Trainees handle this arm, so the opening in front of its shoulder gears has to be shut to a 12 mm finger.

Sizes are x backward from the turning axis and height above the hub. The opening lies between a block below and an existing guard above. The block's front face is at x -31 and 12 mm high, with M3 threads 8 mm up, 3.5 mm to each side of the middle. The upper guard's front face is upright at x -62, from 52 mm up, with an M3 nut behind it 58.5 mm up and 5 mm to the right. That guard is a 20 mm wide strip of 1.5 mm steel, screwed down only behind the gears, so its front end is springy.

The largest gear is 38 mm over its teeth, about (-40, 57). The arm's two plates swing past with inner faces 11 mm from the middle; fixed cheeks stand at 15 mm. It will be leaned on, and rained on. 200 a year.

The two faces it must join are both upright but 31 mm apart, so a strip with two 45° bends runs from one to the other. The slope between them passes 1.5 mm from the big gear's teeth, close enough that the strip follows the gear without touching it.

The width is 20 mm. That leaves 1 mm on each side to the swinging plates and 5 mm to the cheeks, far too little for a 12 mm finger.

I laser-cut it from 3 mm S235, fold it with an inside radius of 3 mm and powder coat it. The upper guard's 1.5 mm DC01 is too thin to be leaned on here, which matters with 1.5 mm to the teeth. A hand's 150 N at the upper screw, 46.5 mm above the block's edge, makes 6975 N mm. With a 1.5 mm strip the springy guard above takes rather more than half, but the 3000 N mm left on a section of 7.5 mm³ is 400 MPa, and DC01 yields at 280 MPa at most. At 3 mm the section is 30 mm³. Even without help from the upper guard the strip then sees 233 MPa, just under its yield of 235 MPa, and gives 0.7 mm. The added metal lies on the outside, clear of both seats and the teeth, and the screws are M3 x 8.

The lower end sits on the block with two 3.4 mm holes. The upper end laps over the other guard as far as 63 mm up and is held by one screw. That hole is 4 mm, to take up the errors of two folded parts.

The part in OpenSCAD (millimetres):

```openscad
// Front guard. Shuts the mouth between the block's front and the gear guard, on which it laps: fingers and leads stay out of the gears

$fn = 96;
eps = 0.01;

CLEAR_3 = 3.4;
BEND_R = 3;  // inside, as much as the sheet's thickness
BLOCK_FROM = -31;
PIVOT = [-40, 57];
GEAR_Z = 36;
GUARD_R = GEAR_Z / 2 + 2.5;
GUARD_W = 20;
// the gear guard's sheet, and this one's, which is leaned on
GUARD_T = 1.5;
FRONT_GUARD_T = 3;
GUARD_FRONT = PIVOT[0] - GUARD_R;
FRONT_GUARD_PATH = [
    [BLOCK_FROM, 3],
    [BLOCK_FROM, 19],
    [GUARD_FRONT - GUARD_T, 50],
    [GUARD_FRONT - GUARD_T, 63]
];
FRONT_GUARD_SCREWS = [for (z = [-3.5, 3.5]) [z, 8]];  // across and up the block's front
// across and up: the screw that joins the guards, beside the big gear
GUARD_LAP = [-5, 58.5];
GUARD_LAP_HOLE = 4;

function polar(r, angle, about = [0, 0]) = about + r * [cos(angle), sin(angle)];

function bearing_to(a, b) = atan2(b[1] - a[1], b[0] - a[0]);

// One face's arc at a bend; the arcs of both faces share a centre.
function bend(p, way, turn, t, far) =
    let (
        side = sign(turn),
        near_r = side > 0 ? BEND_R + t : BEND_R,
        r = far ? near_r - side * t : near_r,
        centre = polar(side * near_r / cos(turn / 2), way + turn / 2 + 90, p),
        steps = ceil(abs(turn) / 360 * $fn)
    )
    [for (i = [0 : steps]) polar(-side * r, way + 90 + turn * i / steps, centre)];

// The section of a bent sheet: one face follows the path, and the metal lies to its left.
module bent_strip(path, t) {
    last = len(path) - 1;
    ways = [for (i = [0 : last - 1]) bearing_to(path[i], path[i + 1])];
    near = [
        path[0],
        for (i = [1 : last - 1]) each bend(path[i], ways[i - 1], ways[i] - ways[i - 1], t, false),
        path[last]
    ];
    other = [
        polar(t, ways[0] + 90, path[0]),
        for (i = [1 : last - 1]) each bend(path[i], ways[i - 1], ways[i] - ways[i - 1], t, true),
        polar(t, ways[last - 1] + 90, path[last])
    ];
    polygon(concat(near, [for (i = [len(other) - 1 : -1 : 0]) other[i]]));
}

// Holes at places across and up an upright face, through the sheet in front of it.
module guard_holes(x, points, d) {
    for (p = points)
        translate([x - FRONT_GUARD_T - eps, p[1], p[0]])
            rotate([0, 90, 0])
                cylinder(d = d, h = FRONT_GUARD_T + 2 * eps);
}

difference() {
    linear_extrude(height = GUARD_W, center = true)
        bent_strip(FRONT_GUARD_PATH, FRONT_GUARD_T);
    guard_holes(BLOCK_FROM, FRONT_GUARD_SCREWS, CLEAR_3);
    guard_holes(GUARD_FRONT - GUARD_T, [GUARD_LAP], GUARD_LAP_HOLE);
}
```
